The small motor of a servo drives its first gear through this pinion. Heights are from the motor's front face.

- Motor shaft: 1.25 mm, knurled, ending at 4.5 mm. The motor's nose reaches 1.4 mm.
- First gear: 50 teeth, module 0.3, 20 degrees, profile shift -0.4, axis 8.85 mm away, teeth from 3.3 to 4.3 mm, with 0.2 mm of end play upward.
- A fixed hood of 3.9 mm bore surrounds the pinion.
- Torque 13 mN m at stall; about 17,000 rpm, greased.
- It must never slip on the shaft.
- Yearly need: 100,000.

The spacing sets the tooth count: 2 x 8.85 / 0.3 - 50 = 9. So few teeth leave little metal round the shaft. A profile shift of +0.4 matches the wheel and lifts the root to 2.19 mm across, which leaves a rim of 0.5 mm round the bore; unshifted it would be under 0.4.

The tooth force is only 13 / 1.35 = 10 N, so free-cutting brass is strong enough, and the shaft's knurl bites into it. The 1.2 mm bore is 0.05 under the shaft. The mesh needs little over 1 mm of face, but the pinion is 2.5 mm long, because the rest is grip.

The tips are shortened by 0.15 module, so they keep a land. At 3.45 mm across they clear the hood by over 0.2 mm. The blank is turned and drilled from bar, then hobbed.

The part in CadQuery (millimetres):

```python
"""Motor pinion. Its lower end is at z = 0, which lies 2 mm above the motor's front face."""

from math import acos, cos, pi, radians, sin, tan
import cadquery as cq

MODULE, COUNT, SHIFT, BACKLASH = 0.3, 9, 0.4, 0.02
TOPPED = 0.15  # modules off the tips, which leaves lands of 0.43 module; the contact ratio is about 1.3
PRESSURE_ANGLE = 20

PITCH_R = MODULE * COUNT / 2
TIP_R = PITCH_R + MODULE * (1 + SHIFT - TOPPED)
ROOT_R = PITCH_R + MODULE * (SHIFT - 1.25)

MOTOR_PINION_L, MOTOR_PINION_BORE = 2.5, 1.2


def polar(radius, angle):
    return radius * cos(angle), radius * sin(angle)


def gear_outline():
    """Involute teeth with rounded roots. A tooth points along +x."""
    alpha, pitch = radians(PRESSURE_ANGLE), 2 * pi / COUNT
    base = PITCH_R * cos(alpha)
    thickness = MODULE * (pi / 2 + 2 * SHIFT * tan(alpha)) - BACKLASH

    def half_angle(radius):
        roll = acos(min(base / radius, 1))
        return thickness / (2 * PITCH_R) + tan(alpha) - alpha - tan(roll) + roll

    foot = ROOT_R + 0.2 * MODULE
    flank = [foot + (TIP_R - foot) * k / 4 for k in range(5)]
    outline = cq.Workplane("XY").moveTo(*polar(foot, -half_angle(foot)))
    for k in range(COUNT):
        middle = k * pitch
        points = [polar(r, middle - half_angle(r)) for r in flank] + [polar(TIP_R, middle)]
        points += [polar(r, middle + half_angle(r)) for r in flank[::-1]]
        points += [polar(ROOT_R, middle + pitch / 2), polar(foot, middle + pitch - half_angle(foot))]
        for i in range(0, len(points) - 2, 2):
            outline = outline.threePointArc(points[i + 1], points[i + 2])
    return outline.close()


result = (
    gear_outline()
    .extrude(MOTOR_PINION_L)
    .faces(">Z")
    .workplane(origin=(0, 0, 0))
    .hole(MOTOR_PINION_BORE)
)
```
